Under the rim of a robot's turning column hangs a part that ends its swing against a fixed block. Datum: column axis and the rim's pocket floor; depths count downward, and x points to the part at zero.
- Pocket: 8 mm deep, 68 mm wide across x, from x 136 outward, 5 mm corners; two M10 screws come down through it at x 146, 48 mm apart.
- Fixed block, opposite at zero: 44 mm wide, radius 113 to 158, depth 13 to 37.
- Two crush pads, 28 x 32 x 16 mm, each on two M4 12 mm apart, must meet the block face to face at ±161.5°, centred at radius 145, depth 29.
- A hit gives 33 kN.
- An 8 mm pin enters radially from outside at depth 37 to fix the zero.
- Free room: x up to 180, depth up to 48.
- 400 a year.

Each pad must land flat on the block, so the flanks can't be parallel. I mill a wedge whose sides lean 18.5° from the centre line, about 11 mm wide inside and 29 mm outside. At 161.5° either way, the pad on that flank lies square to the block.

The wedge hangs from a foot 12 mm thick. The foot fills the 68 mm pocket with 0.1 mm of play, so the pocket's ends take the thrust along it, 31 kN. The M10 screws do more than clamp. The flank's lean turns 10.5 kN of the hit outward, where the pocket is open. The hit also tips the foot: along the pocket, which pulls about 11 kN on the farther screw, and outward over the rim's edge at x 158, only 12 mm from the screws, which pulls about 11 kN more on each. Class 12.9 screws tightened to 40 kN each hold it all: the farther one sees 22 kN at most, and at a friction of 0.15 the two grip with 12 kN. Their threads use the foot's full 12 mm.

The block pushes at a mean depth of 25 mm, 13 mm below the foot. There 33 kN gives about 290 MPa at the wedge's outer edge, which is why it is C45 and why a harder hit will dent or bend it. It is a separate piece and can be changed.

The wedge reaches a depth of 46 mm, which leaves metal round the 8 mm reamed hole for the zero pin. It is tumbled and blacked.

The model, in build123d:

```python
"""Stop dog. A foot, and a wedge whose flanks hold the pads square to the fixed block.

Drawn foot down: z is the depth from the pocket's floor. The heights among the constants count up from the floor that the robot stands on.
"""

import math
from collections import namedtuple
from build123d import *

STOCK = 2.5  # machining stock on the castings
KEY_PLAY = 0.1  # comes off a stop that is let into its slot
PITCH = {3: 0.5, 4: 0.7, 5: 0.8, 6: 1, 8: 1.25, 10: 1.5, 12: 1.75}
DRILL_POINT = 140
ZERO_PIN_Z = 135
BASE_STOP = (44, 24, 45)
STOP_CORNER = 5
RIM_BOTTOM = 164
RANGE = {1: (-160, 160), 2: (-105, 75), 3: (-80, 135), 4: (-180, 180), 5: (-108, 108), 6: (-360, 360)}
OVERRUN = {1: 1.5, 2: 2, 3: 2}  # degrees past the range at which a buffer is met, face to face
DOG_PAD = (28, 32, 16)
PAD_SCREWS = 12
DOG_PAD_R, DOG_PAD_Z = 145, 143
DOG_X, DOG_FOOT, DOG_POCKET, DOG_BOTTOM = 150, (28, 68, 12), 8, 126  # the dog's foot is let into the rim
RIM_HOLES_R = 146
DOG_SCREWS = 48


def at_x(x, way=1, y=0, z=0):
    return Plane((x, y, z), (0, 1, 0), (way, 0, 0)).location


def at_y(y, way=1, x=0, z=0):
    return Plane((x, y, z), (1, 0, 0), (0, way, 0)).location


def pair_of(frame, span):
    return [frame * Pos(i * span / 2, 0) for i in (-1, 1)]


def lifted(places, z):
    return [place * Pos(0, 0, z) for place in places]


def within(frames, places):
    return [frame * place for frame in frames for place in places]


HERE = Location()
DOG_TOP = RIM_BOTTOM + DOG_POCKET
DOG_HOLES = pair_of(Pos(RIM_HOLES_R, 0) * Rot(0, 0, 90), DOG_SCREWS)
DOG_PADS = [Rot(0, 0, side * (180 - RANGE[1][1] - OVERRUN[1])) * at_y(-side * (BASE_STOP[0] / 2 + DOG_PAD[2]), side, DOG_PAD_R, DOG_TOP - DOG_PAD_Z) for side in (-1, 1)]
PAD_HOLES = pair_of(HERE, PAD_SCREWS)
Holes = namedtuple("Holes", "places d depth kind pitch", defaults=("drilled", 0))
Recess = namedtuple("Recess", "places w h corner height lead", defaults=(2 * STOCK, 0))
Rebate = namedtuple("Rebate", "places w h corner height width")


def tapped(places, d, depth, pitch=None):
    return Holes(places, d, depth, "tapped", pitch or PITCH[d])


def drilled_size(holes):
    """The drill's diameter and the depth of its point."""
    d = {"tapped": round(holes.d - holes.pitch, 1), "reamed": holes.d - 0.2}.get(holes.kind, holes.d)
    run_out = {"tapped": 2 * holes.pitch, "reamed": 1}.get(holes.kind, 0)
    return d, holes.depth + run_out + d / 2 / math.tan(math.radians(DRILL_POINT / 2))


def outline(points, plane=Plane.XZ):
    """A closed outline through points; a third number rounds that corner."""
    with BuildSketch(plane, mode=Mode.PRIVATE) as sketch:
        with BuildLine():
            Polyline(*[p[:2] for p in points], close=True)
        make_face()
        for x, y, radius in [p for p in points if len(p) == 3]:
            fillet(sketch.vertices().sort_by_distance((x, y, 0))[0], radius)
    return sketch.sketch


def revolved(points, frame=HERE, mode=Mode.ADD):
    """Revolves the section (r, z) about the frame's z axis."""
    revolve(outline(points).moved(frame), Axis(frame), mode=mode)


def round_bar(d, z0, z1, frame=HERE, mode=Mode.ADD):
    with Locations(frame * Pos(0, 0, (z0 + z1) / 2)):
        Cylinder(d / 2, abs(z1 - z0), mode=mode)


def rounded_block(frame, w, h, corner, height, edge=0, draft=0, mode=Mode.ADD):
    """A block that stands on the frame, with round corners and a rounded top edge."""
    with BuildPart(mode=Mode.PRIVATE) as block:
        with BuildSketch():
            if corner == w / 2:
                Circle(corner)
            elif corner == h / 2:
                SlotOverall(w, h)
            else:
                RectangleRounded(w, h, corner)
        extrude(amount=height, taper=draft)
        if edge:
            fillet(block.edges().group_by(Axis.Z)[-1], edge)
    add(block.part.moved(frame), mode=mode)


def cutter(feature):
    """The metal that one machined feature takes away."""
    with BuildPart(mode=Mode.PRIVATE) as cut:
        if isinstance(feature, Rebate):
            w, h, corner, height, width = feature[1:]
            rounded_block(HERE, w + 2 * width, h + 2 * width, corner + width, height + STOCK)
            rounded_block(HERE, w, h, corner, height + STOCK, mode=Mode.SUBTRACT)
        elif isinstance(feature, Recess) and feature.w > 2 * feature.corner:
            rounded_block(HERE, *feature[1:5])
        elif isinstance(feature, Recess):
            r, top, lead = feature.corner, feature.height, feature.lead
            revolved([(0, 0), (r, 0), *([(r, top - lead)] if lead else []), (r + lead, top), (0, top)])
        elif feature.kind == "flat":
            round_bar(feature.d, -feature.depth, 1)
        elif feature.kind == "sunk":
            revolved([(0, 1), (feature.d / 2 + 1, 1), (0, -feature.d / 2)])
        else:
            (d, tip), r = drilled_size(feature), feature.d / 2
            pilot = [(d / 2, -feature.depth), (d / 2, d / 2 / math.tan(math.radians(DRILL_POINT / 2)) - tip)] if d < feature.d else []
            revolved([(0, 1), (r, 1), (r, -feature.depth), *pilot, (0, -tip)])
    return cut.part


def machine(features):
    """Cuts the listed features into the part that is being built, one after the other."""
    for feature in features.values():
        tool = cutter(feature)
        with Locations(*feature.places):
            add(tool, mode=Mode.SUBTRACT)


DOG_END = DOG_X + DOG_FOOT[0] / 2
DOG_FEATURES = {
    "screws": tapped(lifted(DOG_HOLES, DOG_FOOT[2]), 10, DOG_FOOT[2] + 3),
    "pad screws": tapped(within(DOG_PADS, PAD_HOLES), 4, 7),
    "zero pin hole": Holes([at_x(DOG_END, z=DOG_TOP - ZERO_PIN_Z)], 8, 12, "reamed"),  # for the pin that fixes the zero
}

inner, outer = ((DOG_PADS[1] * Pos(side * DOG_PAD[0] / 2, 0)).position for side in (-1, 1))
flank = [(inner.X, inner.Y), (outer.X, outer.Y), (DOG_END, outer.Y - 1)]
with BuildPart() as dog:
    rounded_block(Pos(DOG_X, 0), DOG_FOOT[0], DOG_FOOT[1] - KEY_PLAY, STOP_CORNER, DOG_FOOT[2])
    extrude(outline([(x, -y) for x, y in flank] + flank[::-1], Plane.XY), DOG_TOP - DOG_BOTTOM, dir=(0, 0, 1))
    machine(DOG_FEATURES)

result = dog.part
```
